- Closes a plastic box that holds two circuit boards in a spraying machine.
- Box rim: 120 × 92 mm, corner radius 5.
- Four lugs at 96 × 97 mm centres stand partly outside the rim. Each has a round stop, 4.6 mm across and 1.4 high, with a pilot hole for a 2.9 mm tapping screw.
- A foam gasket, 2 mm thick, lies on the rim and round the stops. It should end up 1.4 mm thick.
- The crew wants to see plugs and any moisture without opening the box.
- At least 25 mm is free above the rim.
- Vibration, damp, some chemical mist. 300 a year.

Seeing inside without opening calls for a clear sheet. I take 3 mm acrylic, cut by laser, which leaves a clean edge and needs no tool at 300 a year.

The outline follows the rim, 120 × 92 mm with 5 mm corners. Round ears of 5 mm radius reach over the lugs, so the gasket is covered there as well.

Acrylic cracks if a screw strains it, so the holes are 3.4 mm for a 2.9 mm screw. They are still smaller than the 4.6 mm stops. The lid therefore lands on a ring of plastic under each screw head, and the clamping force goes straight down. The stops, not the screw's torque, set the gasket's 30 % squeeze.

Strong solvents would craze acrylic. Behind the machine's outer shell it should meet only mist, but cleaning must be with water.

The part in CadQuery (millimetres):

```python
"""Box lid."""

import cadquery as cq

SIDES = (1, -1)
CLEAR = {3: 3.4, 4: 4.5, 5: 5.5, 6: 6.6}  # ISO 273 medium
BOX = (120, 92, 45)
BOX_SCREWS = (96, 97)
LID_T = 3
BOX_CORNER = 5
BOX_LUG = (7, 9.5)


def grid(x, y):
    return [(a * x / 2, b * y / 2) for a in SIDES for b in SIDES]


lugs = (
    cq.Workplane("XY")
    .pushPoints(grid(*BOX_SCREWS))
    .circle(BOX_LUG[0] / 2 + 1.5)
    .extrude(LID_T)
)

lid = (
    cq.Workplane("XY")
    .box(*BOX[:2], LID_T, centered=(True, True, False))
    .edges("|Z")
    .fillet(BOX_CORNER)
    .union(lugs)
    .faces(">Z")
    .workplane(origin=(0, 0, 0))
    .pushPoints(grid(*BOX_SCREWS))
    .hole(CLEAR[3])
)

result = lid
```
